- Closes the rear of a servo motor and carries its rear bearing, brake, encoder and cover. Heights run rearward from the housing's end face.
- Housing: 115.2 H7 register, 3.5 deep; four M5 bolts on a 130 circle from 30°, heads seated at 3.5.
- Bearing: 40 x 12, front face at 8.5, held from behind by a plate on three M3 screws, radius 26, from 0°. Radial load 190 N.
- Brake: sharp-edged plate, 97.9 across, lying forward of height 7; three countersunk M4 screws, radius 44, from 60°. Up to 10 N m.
- Cover: gasket 96 to 119.5 across on a face at 11, to be squeezed to 0.8; six M4 screws on a 108 circle from 30°.
- Encoder: two M3 screws, radius 35, at 90° and 270°, seat at 26.5. The cover leaves 87 across there.
- Splashed outside, 100 °C. Casting dies have no side slides.
- 6,000 a year.

Everything here faces forward or rearward, so a die-cast A380 part draws straight along the shaft with 1.5° of draft. The faces that locate something get about 0.5 mm of stock and are turned.

The spigot is turned to 115.2 k6, 115.203 to 115.225 across, because it centres the bearing. The model draws it at 115.196, which shows the mean play of H7/k6, 0.004 mm, in a register drawn at 115.2. A 2.5 mm shoulder with a 34 mm bore stops the bearing's outer ring, and the hub ends flush with its rear face, where the plate lies.

Six bosses for the cover screws stand inside the spigot. Turned to 98 mm, they also centre the brake plate. The seat's corner is undercut by 0.4 mm so that the plate's sharp edge clears it and the plate lies flat. The seat is 4 mm thick, enough to sink the M4 heads flush.

Round each cover screw a 6.2 mm pad stands 0.8 mm above the gasket face. The screws clamp metal on metal, and the gasket gets its set squeeze. Their threads are blind, so they open no leak. Two posts reach up to the encoder's seat.

The model, in CadQuery:

```python
"""Rear bracket."""

import math
import cadquery as cq

STOCK = 0.5  # machining stock on die castings
DRAFT = 1.5
LEAD_IN = 0.5
CLEARANCE = {2.5: 2.9, 3: 3.4, 4: 4.5, 5: 5.5}
PITCH = {2.5: 0.45, 3: 0.5, 4: 0.7, 5: 0.8, 6: 1}
HOUSING_Z, HOUSING_L = 9.5, 75
RIB_W, RIB_OUT = 9.6, 69.4
TIE_PCD = 130
TIE_ANGLE = 30
TIE_M = 5
REGISTER_D, SPIGOT_L = 115.2, 3
SPIGOT_D = REGISTER_D - 0.004  # drawn with the mean play of H7 / k6 in a register drawn at its nominal size; turned to k6
BRACKET_Z = HOUSING_Z + HOUSING_L
BRACKET_D, BRACKET_T = 128.5, 3.5
BRACKET_RING_D, BRACKET_H = 117.5, 11
BRAKE_SEAT, BRAKE_SEAT_R = 7, 33
SEAT_RELIEF, SEAT_RELIEF_L, SEAT_RELIEF_RAMP = 0.4, 0.6, 0.8  # an undercut, so that the fixed plate's edge clears the seat's corner
REAR_SEAT, REAR_SHOULDER_D, REAR_SHOULDER_T = 8.5, 34, 2.5
POST_R, POST_H = 35, 26.5
RETAINER_R = 26
COVER_PCD, COVER_SCREWS, COVER_M = 108, 6, 4
GASKET_FITTED = 0.8
COVER_STOP_D = 6.2  # pads on the bracket, on which the screws clamp the rim
COVER_Z = BRACKET_Z + BRACKET_H + GASKET_FITTED
REAR_BEARING = (17, 40, 12)
SEAT_FIT = 0.012
BRAKE_D = 98
BRAKE_SCREW_R = 44
SPACER_ANGLE = 60
BRAKE_M = 4


def polar(r, angle):
    return r * math.cos(math.radians(angle)), r * math.sin(math.radians(angle))


def angles(count, first=0):
    return [first + 360 * k / count for k in range(count)]


def circle_of(r, count, first=0):
    return [polar(r, a) for a in angles(count, first)]


TIE_HOLES = circle_of(TIE_PCD / 2, 4, TIE_ANGLE)
COVER_HOLES = circle_of(COVER_PCD / 2, COVER_SCREWS, 30)
RETAINER_HOLES = circle_of(RETAINER_R, 3)
POSTS = circle_of(POST_R, 2, 90)
SPACERS = circle_of(BRAKE_SCREW_R, 3, SPACER_ANGLE)


def outline(points):
    """A sketch through corners (u, v), or (u, v, radius) where a corner is rounded."""
    corners = [p[:2] for p in points]
    sketch = cq.Sketch().polygon([*corners, corners[0]])
    for u, v, radius in (p for p in points if len(p) == 3):
        sketch = sketch.reset().vertices(cq.selectors.NearestToPointSelector((u, v, 0))).fillet(radius)
    return sketch.reset()


def half_section(points):
    """The sketch that is revolved about z, through corners (r, z)."""
    return cq.Workplane("XZ").placeSketch(outline(points))


def annulus(inner, outer, z0, z1):
    return half_section([(inner, z0), (outer, z0), (outer, z1), (inner, z1)])


def drill_point(d):
    return d / 2 / math.tan(math.radians(70))


def blind_hole(d, depth, thread=0, thread_depth=0):
    """A drilled hole from z = 0 downward, with its thread drawn at the major diameter."""
    mouth = [(thread / 2, 0), (thread / 2, -thread_depth), (d / 2, -thread_depth)] if thread else [(d / 2, 0)]
    return half_section([(0, 0), *mouth, (d / 2, -depth), (0, -depth - drill_point(d))]).revolve()


def tapped_hole(m, depth, runout=3):
    return blind_hole(m - PITCH[m], depth + runout * PITCH[m], m, depth)


def with_lugs(d):
    """A disc with the four lugs of the tie bolts."""
    return (
        cq.Sketch()
        .circle(d / 2)
        .parray(RIB_OUT - 6, TIE_ANGLE, 360, 4)
        .rect(12, RIB_W)
        .reset()
        .clean()
    )


def bosses(points, r, z, height, taper=DRAFT):
    """Drafted round bosses that start at the height z."""
    return cq.Workplane("XY", origin=(0, 0, z)).pushPoints(points).circle(r).extrude(height, taper=taper)


def turned_off(profile, start, far):
    """All that lies beyond a turned outer profile, from radius start outward and up to the height far."""
    return half_section([(start, far), (start, profile[0][1]), *profile, (profile[-1][0], far)])


def bored_out(profile):
    return half_section([(0, profile[0][1]), *profile, (0, profile[-1][1])])


def bracket_casting():
    top, hub_end, seat = BRACKET_H, REAR_SEAT + REAR_BEARING[2] + STOCK, REAR_BEARING[1] / 2
    spigot, spigot_end, ring = SPIGOT_D / 2 + STOCK, -SPIGOT_L - STOCK, BRACKET_RING_D / 2
    web_front, web_rear = BRAKE_SEAT + 0.3, BRACKET_H - 0.4
    flange = (
        cq.Workplane("XY", origin=(0, 0, -STOCK))
        .placeSketch(with_lugs(BRACKET_D))
        .extrude(BRACKET_T + STOCK, taper=DRAFT)
        .cut(cq.Workplane("XY").cylinder(4 * top, spigot - 1))
    )
    body = half_section([
        (spigot - 3, spigot_end), (spigot - 0.1, spigot_end), (spigot + 0.1, -STOCK), (ring + 2, -STOCK), (ring + 2, BRACKET_T),
        (ring + 0.1, BRACKET_T, 0.8), (ring - 0.15, top), (BRAKE_SEAT_R + 1, top), (BRAKE_SEAT_R, web_rear), (seat + 4.5, web_rear, 1.5),
        (seat + 4.2, hub_end), (seat - 0.3, hub_end), (seat - 0.7, REAR_SEAT + STOCK), (REAR_SHOULDER_D / 2 - 0.3, REAR_SEAT + STOCK),
        (REAR_SHOULDER_D / 2 - 0.5, REAR_SEAT - REAR_SHOULDER_T), (seat + 3, REAR_SEAT - REAR_SHOULDER_T), (seat + 3.3, web_front, 0.8), (BRAKE_SEAT_R, web_front),
        (BRAKE_SEAT_R + 1, BRAKE_SEAT - STOCK), (spigot - 3.5, BRAKE_SEAT - STOCK, 1.5)]).revolve()
    return (
        flange.union(body)
        # bosses of the cover screws; they also centre the brake
        .union(bosses(circle_of(BRAKE_D / 2 + 3.9, COVER_SCREWS, 30), 4.6, BRAKE_SEAT, spigot_end - BRAKE_SEAT))
        .union(bosses(COVER_HOLES, COVER_STOP_D / 2, top, GASKET_FITTED + STOCK, 2 * DRAFT))
        .union(bosses(RETAINER_HOLES, 3.7, web_rear, hub_end - web_rear))
        .union(bosses(POSTS, 3.9, web_rear, POST_H + STOCK - web_rear))
    )


BRACKET_FRONT = [(SPIGOT_D / 2 - LEAD_IN, -SPIGOT_L), (SPIGOT_D / 2, LEAD_IN - SPIGOT_L), (SPIGOT_D / 2, 0), (RIB_OUT + 1, 0)]
BRACKET_BRAKE_BORE = [(BRAKE_D / 2 + LEAD_IN, -SPIGOT_L), (BRAKE_D / 2, LEAD_IN - SPIGOT_L), (BRAKE_D / 2, BRAKE_SEAT - SEAT_RELIEF_L - SEAT_RELIEF_RAMP),
                      (BRAKE_D / 2 + SEAT_RELIEF, BRAKE_SEAT - SEAT_RELIEF_L), (BRAKE_D / 2 + SEAT_RELIEF, BRAKE_SEAT), (BRAKE_SEAT_R, BRAKE_SEAT)]
BRACKET_SEAT = [((REAR_BEARING[1] + SEAT_FIT) / 2 + LEAD_IN, REAR_SEAT + REAR_BEARING[2]), ((REAR_BEARING[1] + SEAT_FIT) / 2, REAR_SEAT + REAR_BEARING[2] - LEAD_IN),
                ((REAR_BEARING[1] + SEAT_FIT) / 2, REAR_SEAT), (REAR_SHOULDER_D / 2, REAR_SEAT), (REAR_SHOULDER_D / 2, REAR_SEAT - 4)]
COVER_THREAD, POST_THREAD = 10, 7

hub_end = REAR_SEAT + REAR_BEARING[2]
bracket = (
    bracket_casting()
    .cut(turned_off(BRACKET_FRONT, BRAKE_SEAT_R, -2 * SPIGOT_L).revolve())
    .cut(half_section([*BRACKET_BRAKE_BORE, (BRAKE_SEAT_R, -SPIGOT_L)]).revolve())
    .cut(annulus(BRAKE_D / 2, RIB_OUT, COVER_Z - BRACKET_Z, hub_end).revolve())
    .cut(annulus(0, RETAINER_R + 4.5, hub_end, POST_H).revolve())
    .cut(annulus(0, RIB_OUT, POST_H, POST_H + 1).revolve())
    .cut(bored_out(BRACKET_SEAT).revolve())
)
bracket = (
    bracket
    .copyWorkplane(cq.Workplane("XY", origin=(0, 0, POST_H)))
    .pushPoints(TIE_HOLES)
    .hole(CLEARANCE[TIE_M])
    .copyWorkplane(cq.Workplane("XY", origin=(0, 0, POST_H)))
    .pushPoints(RETAINER_HOLES)
    .hole(3)
    .copyWorkplane(cq.Workplane("XY", origin=(0, 0, BRACKET_H)))
    .pushPoints(SPACERS)
    .cskHole(CLEARANCE[BRAKE_M], 2 * 4.5, 90)
)
for x, y in COVER_HOLES:
    bracket = bracket.cut(tapped_hole(COVER_M, COVER_THREAD).translate((x, y, COVER_Z - BRACKET_Z)))
for x, y in POSTS:
    bracket = bracket.cut(tapped_hole(3, POST_THREAD).translate((x, y, POST_H)))

result = bracket
```
